Above the kiosk's front door a strip of the front stays open. Close it with a cover that staff can take off forwards when they wash the ice cream hopper behind it.

Heights are from the floor, depths from the door's front face, widths from the middle.
- The door below is 780 mm wide and 43 mm deep; its top edge is at 1,602 mm.
- The top cover's underside is at 1,750 mm, and its front edge is flush with the door.
- The side walls begin 45 mm deep, with flanges that reach from 390 in to 358 mm.
- Two tabs, screwed to the frame, carry the cover. Each has an upright face 24 mm wide, from 1,708 to 1,733 mm high, centred 315 mm either side, with its front 1.5 mm deep.
- An awning hangs in front of the strip, down to 1,605 mm. Two thumb screws hold it, and staff slide it off forwards before they take off the cover.

It sees only hand pressure and wet cloths. 200 a year.

The cover should look like a continuation of the door, so it takes the same form: a shallow box section, 780 mm wide, with its sides folded back and lips turned in. It is 1.5 mm steel, laser-cut, bent six times and powder-coated with its tabs.

It is 144 mm high, which leaves 2 mm to the door and 2 mm to the top cover. The sides are 44 mm deep and stop 1 mm short of the side walls, so the cover comes off forwards without scraping paint once the awning is off. The 22 mm lips lie in front of the walls' flanges; they stiffen the ends.

Top and bottom stay open behind narrow flanges. The tabs are welded to the back of the face, so no screw shows in front.

A plain face is too limp for hand pressure. Between the tabs, 630 mm apart, it is a flat strip 144 x 1.5 mm (I = 40.5 mm⁴), and a push of 50 N in the middle bends it by 50 x 630³ / (48 x 210,000 x 40.5) = 31 mm. So its top and bottom edges each have a flange folded back between the sides, 15 mm deep. The two raise I to about 2,570 mm⁴, and the same push then bends the face 0.5 mm. A 2 mm slit at each end of a flange keeps its bend clear of the side's.

The part in build123d (millimetres):

```python
"""Header. z = 0 is its lower edge, 1,604 mm above the floor; y runs back from the door's front face."""

from build123d import *

X, Z = Vector(1, 0, 0), Vector(0, 0, 1)
CUT = Mode.SUBTRACT
WIDTH = 780
TOP = 1750
SKIN = 1.5
GAP = 2
DOOR_DEPTH, DOOR_LIP = 43, 22
DOOR_TOP = 1602  # passes under the awning
FLANGE = 15  # stiffens the face along its top and bottom edges
FRONT = DOOR_DEPTH + GAP


def bent(points, t, r=None):
    """The section of a sheet that lies to the left of a line through points, with bends of inner radius r."""
    r, line = r or t, [Vector(p) for p in points]
    lefts = [Z.cross(b - a).normalized() for a, b in zip(line, line[1:])]
    other = [p + (a + b) * t / (1 + a.dot(b)) for p, a, b in zip(line, lefts[:1] + lefts, lefts + lefts[-1:])]
    with BuildSketch() as section:
        Polygon(*line, *other[::-1], align=None)
        for p, q, a, b in zip(line[1:], other[1:], lefts, lefts[1:]):
            outer, inner = (p, q) if a.cross(b).Z > 0 else (q, p)
            fillet(section.vertices().sort_by_distance(outer)[0], r + t)
            fillet(section.vertices().sort_by_distance(inner)[0], r)
    return section.sketch


def box(x, y, z, mode=Mode.ADD):
    """A block between two x, two y and two z."""
    with Locations((min(x), min(y), min(z))):
        Box(max(x) - min(x), max(y) - min(y), max(z) - min(z), align=Align.MIN, mode=mode)


def along_x(section, start, end, mode=Mode.ADD):
    """Extrudes a section drawn in y and z."""
    extrude(Plane.YZ.offset(start) * section, end - start, dir=X, mode=mode)


def along_z(section, start, end, mode=Mode.ADD):
    extrude(Plane.XY.offset(start) * section, end - start, dir=Z, mode=mode)


def door_section(depth):
    half = WIDTH / 2
    return bent([(DOOR_LIP - half, depth), (-half, depth), (-half, 0), (half, 0), (half, depth), (half - DOOR_LIP, depth)], SKIN)


high, relief = TOP - DOOR_TOP - 2 * GAP, 2.5 * SKIN
half = WIDTH / 2 - relief

with BuildPart() as header:
    along_z(door_section(FRONT - 1), 0, high)
    for z in (0, high - relief):  # makes way for the flanges, with a slit at each end
        box((-half, half), (0, SKIN), (z, z + relief), CUT)
    along_x(bent([(FLANGE, high), (0, high), (0, 0), (FLANGE, 0)], SKIN), GAP - half, half - GAP)

result = header.part
```
